Datum: the end face of a stator core, and its axis.

- Keeps twelve coils off the core's end, and at the rear also carries their terminals and a circuit board. The same piece serves both ends: 5,000 a year.
- Core: 66 mm bore, teeth 7 mm wide at 30° pitch, slots from 34.4 to 44.2 mm out. Three 2 mm holes at radius 45.7, at 0°, 150° and 210°.
- Slot liners stand 2.5 mm out of the core.
- Coils: 4.6 mm high at radius 35, 7 mm at radius 44, above whatever they are wound on.
- Terminals: 24 pins of 1 mm, radius 45.7, in pairs 5.6 mm apart behind each tooth.
- Board: underside 11 mm up, with the core's three-hole pattern.
- The housing's wall is at radius 47.5 beside the core's end, and narrows to 47.35 at 11 mm from it.
- Winding tension, soldering, 150 °C hot spots.

Soldering heat and 150 °C call for PPS-GF40, and the many small features for injection moulding.

- Pads 3.5 mm thick cover the teeth. They are 6.8 mm wide with R1 edges, so the wire bends gently and the liners slide in.
- A lip 8.5 mm high at each tooth's inner end stands above the coil's 3.5 + 4.6 = 8.1 mm and keeps wire out of the bore.
- Behind each tooth a 7 mm block holds two pins over 3.5 mm. Its 1.05 mm holes leave them 0.05 mm of play, so they are glued in before winding. A narrow rest rises to 11 mm, above the coil's 10.5 mm, to carry the board. Resin can flow between the blocks.
- Three 1.8 mm pegs below and three above locate core and board; their uneven spacing allows one angular position only.
- The 94.4 mm rim clears the wall by just 0.3 mm, so the gate goes on a peg's end, where its stub hides in the core's hole.

The part in CadQuery (millimetres):

```python
"""End insulator."""

from math import cos, radians, sin, tan
import cadquery as cq

DRAFT = 0.5  # degrees, on the rim's outside and inside
BREAK = 0.3
SLOTS = 12
TOOTH_W = 7
TOOTH_IN = 34.4
SLOT_BACK = 44.2
CAP_T, CAP_R, CAP_D, CAP_H, CAP_PLAY = 3.5, 1, 94.4, 11, 0.1  # end insulators
CAP_LIP_IN, CAP_LIP_H, CAP_LIP_W = 33.4, 8.5, 6.4
BLOCK_W, BLOCK_H, REST_W = 10, 7, 2.4  # a block behind each tooth carries two terminal pins and a rest for the board
TERMINAL_R = 45.7
TERMINAL_PITCH = 5.6
TERMINAL_GRIP = 3.5
TERMINAL_HOLE_D = 1.05
PEG_ANGLES = (0, 150, 210)
PEG_D = 1.8
PEG_H = 2.8
COIL_IN = 35
HALF_SLOT = 180 / SLOTS


def polar(r, angle):
    return (r * cos(radians(angle)), r * sin(radians(angle)))


def lean(length, angle=DRAFT):
    return length * tan(radians(angle))


PEGS = [polar(TERMINAL_R, angle) for angle in PEG_ANGLES]
TEETH = [cq.Location((0, 0, 0), (0, 0, 1), 2 * HALF_SLOT * k) for k in range(SLOTS)]
TERMINALS = [tooth * cq.Location((TERMINAL_R, side * TERMINAL_PITCH / 2, 0)) for tooth in TEETH for side in (-1, 1)]

back = SLOT_BACK + CAP_PLAY

# Rounded pad over the tooth, which also leads the liners in, and the lip that keeps the coil out of the bore
pad = (
    cq.Workplane("YZ", origin=(TOOTH_IN, 0, 0))
    .center(0, CAP_T / 2)
    .rect(TOOTH_W - 2 * CAP_PLAY, CAP_T)
    .extrude(TERMINAL_R - TOOTH_IN)
    .edges("|X and >Z")
    .fillet(CAP_R)
)
lip = (
    cq.Workplane("XY", origin=((CAP_LIP_IN + COIL_IN - CAP_PLAY) / 2, 0, 0))
    .placeSketch(cq.Sketch().rect(COIL_IN - CAP_PLAY - CAP_LIP_IN, CAP_LIP_W).vertices().fillet(0.5))
    .extrude(CAP_LIP_H, taper=1)
)
tooth = pad.union(lip)

# Ring, terminal blocks and board rests; between the blocks the potting reaches the coils
insulator = cq.Workplane("XY").circle(CAP_D / 2).extrude(CAP_T)
for width, height in ((BLOCK_W, BLOCK_H), (REST_W, CAP_H)):
    blocks = (
        cq.Workplane("XY")
        .polarArray(TERMINAL_R, 0, 360, SLOTS)
        .rect(BLOCK_W, width + 2 * lean(height, 1))
        .extrude(height, taper=1)
    )
    insulator = insulator.union(blocks)
insulator = insulator.intersect(cq.Workplane("XY").circle(CAP_D / 2).extrude(CAP_H, taper=DRAFT))
room = (
    cq.Sketch()
    .regularPolygon((back + lean(CAP_H)) / cos(radians(HALF_SLOT)), SLOTS, HALF_SLOT)
    .vertices()
    .fillet(CAP_R)
)
insulator = insulator.cut(
    cq.Workplane("XY", origin=(0, 0, CAP_H)).placeSketch(room).extrude(-CAP_H, taper=DRAFT)
)
insulator = insulator.union(cq.Workplane("XY").pushPoints(TEETH).eachpoint(tooth.val()))
insulator = insulator.cut(
    cq.Workplane("XY", origin=(0, 0, BLOCK_H))
    .pushPoints(TERMINALS)
    .circle(TERMINAL_HOLE_D / 2)
    .extrude(-TERMINAL_GRIP)
)

# Three pegs locate it in the core, three locate the connection board
insulator = insulator.union(cq.Workplane("XY").pushPoints(PEGS).circle(PEG_D / 2).extrude(-PEG_H))
insulator = insulator.union(
    cq.Workplane("XY", origin=(0, 0, CAP_H)).pushPoints(PEGS).circle(PEG_D / 2).extrude(PEG_H)
)

result = insulator.edges("<Z or >Z").chamfer(BREAK)
```
